A stepper motor's rotor is built from two magnet-and-core halves bonded one behind the other on a 17 mm shaft seat, and this piece keeps them apart. The two halves are to keep separate magnetic circuits. Their facing cores are 47.8 mm across over the teeth and 45.4 mm at the tooth roots, and are ground on the outside after bonding. Between 1.5 and 4 mm of shaft length is free for it. The rotor runs at up to 3,000 rpm and is started and stopped all day, so added inertia counts. 5,000 are needed a year.

Separate magnetic circuits rule out steel. Aluminium 6061 is non-magnetic, and at 6.6 g the ring weighs a third of one in stainless steel, which helps a rotor that keeps starting and stopping.

It is a plain ring, 2 mm thick. The bore is 17.06 mm, which leaves a thin film for the bond on the 17 mm seat. The outside is 43 mm: it backs the cores over most of their face, yet stays 1.2 mm below the tooth roots, so the grinding wheel meets only core steel.

Turning from bar needs no special tool and gives flat, parallel faces, which keep the two halves square to each other. Both rims and the bore's edges are broken by 0.3 mm.

The part in FreeCAD (millimetres):

```python
"""Stack spacer."""

import FreeCAD as App
import Part
from FreeCAD import Vector

BREAK = 0.3  # broken edge
MAGNET_D = 43
SPACER_T = 2
SEAT_D = 17  # the shaft seat
BOND = 0.06  # play of the bonded bores


def section(points):
    """Half the section of a round feature, to be revolved about z."""
    corners = [Vector(x, 0, z) for x, z in points]
    return Part.Face(Part.makePolygon(corners + corners[:1]))


def ring_section(bore, outside, length, edge=BREAK):
    r, big = bore / 2, outside / 2
    return [(r + edge, 0), (big - edge, 0), (big, edge), (big, length - edge), (big - edge, length), (r + edge, length), (r, length - edge), (r, edge)]


SPACER_SECTION = ring_section(SEAT_D + BOND, MAGNET_D, SPACER_T)

spacer = section(SPACER_SECTION).revolve(Vector(0, 0, 0), Vector(0, 0, 1), 360)

result = spacer
Part.show(result)
```
